- The finger grip at the end of a long clamping screw, which a laboratory user undoes for cleaning. It also presses on the clamp's spring.
- Datum: the spring's outer end; z outwards.
- Spring: 12 mm outside, 8.8 inside, 11 mm long when fitted, 93 N. Its other end sits in a 12.5 mm pocket, 5 mm deep, in a loose end plate with a 5.3 mm hole.
- The end plate must not lift by more than about 0.2 mm if it is pushed outwards.
- The clamping screw is 5 mm thick, ends at z = 0 and has an M3 thread in its end, 8 mm deep. An M3 x 10 cap screw, head 5.5 x 3, set with threadlocker, is to hold the grip.
- Wet with buffer and dilute bleach.
- Four an instrument, 2,000 a year.

Fingers need a larger diameter than the 5 mm screw has, so the grip is a separate collar, 14 mm across and 7 mm long, with a knurl and a 0.6 mm chamfer. It also covers the whole end of the 12 mm spring.

Below it a 7.2 mm spigot goes through the spring with 0.8 mm of air all round and keeps the coils in line. The spigot is 10.8 mm long. Its tip stands 0.2 mm above the pocket's floor, and as it can't enter the 5.3 mm hole, it stops the end plate there.

The spigot's 5.1 mm bore centres the clamping screw up to z = 0. The cap screw's head lies in a 6 mm counterbore, and 3.5 mm of metal under it leaves 6.5 mm of thread engaged. The collar turns the clamping screw by friction alone, and undoing it also works to loosen the cap screw, so the threadlocker there must not be left out. All of it is round, so it is turned from bar and passivated. The bar planned is 303, which cuts cleanly, but its sulphides let it pit in bleach and salty buffer. It must be changed to 316 before the collar is made, and bleach still has to be rinsed off.

CAD program (FreeCAD, mm):

```python
"""Screw collar. The grip on the end of a clamping screw, drawn without its knurl; it bears on the spring at z = 0, and its spigot guides the spring and limits the end plate's lift."""

import FreeCAD as App
import Part
from FreeCAD import Vector

COLLAR_D, COLLAR_L, COLLAR_CHAMFER, COLLAR_HOLE, COLLAR_BORE, COLLAR_SINK = 14, 7, 0.6, 3.2, 6, 3.5
TIE_SPRING_L = 11
SPIGOT_D, SPIGOT_BORE, SPIGOT_L = 7.2, 5.1, TIE_SPRING_L - 0.2

collar = Part.makeCylinder(COLLAR_D / 2, COLLAR_L)
top_edges = [e for e in collar.Edges if e.CenterOfMass.z > COLLAR_L - 0.01]
collar = collar.makeChamfer(COLLAR_CHAMFER, top_edges)

spigot_end = Vector(0, 0, -SPIGOT_L)
collar = collar.fuse(Part.makeCylinder(SPIGOT_D / 2, SPIGOT_L, spigot_end)).removeSplitter()

hole = Part.makeCylinder(COLLAR_HOLE / 2, SPIGOT_L + COLLAR_L, spigot_end)
sink = Part.makeCylinder(COLLAR_BORE / 2, COLLAR_SINK, Vector(0, 0, COLLAR_L - COLLAR_SINK))
spigot_bore = Part.makeCylinder(SPIGOT_BORE / 2, SPIGOT_L, spigot_end)
collar = collar.cut(hole).cut(sink).cut(spigot_bore).removeSplitter()

result = collar
Part.show(result)
```
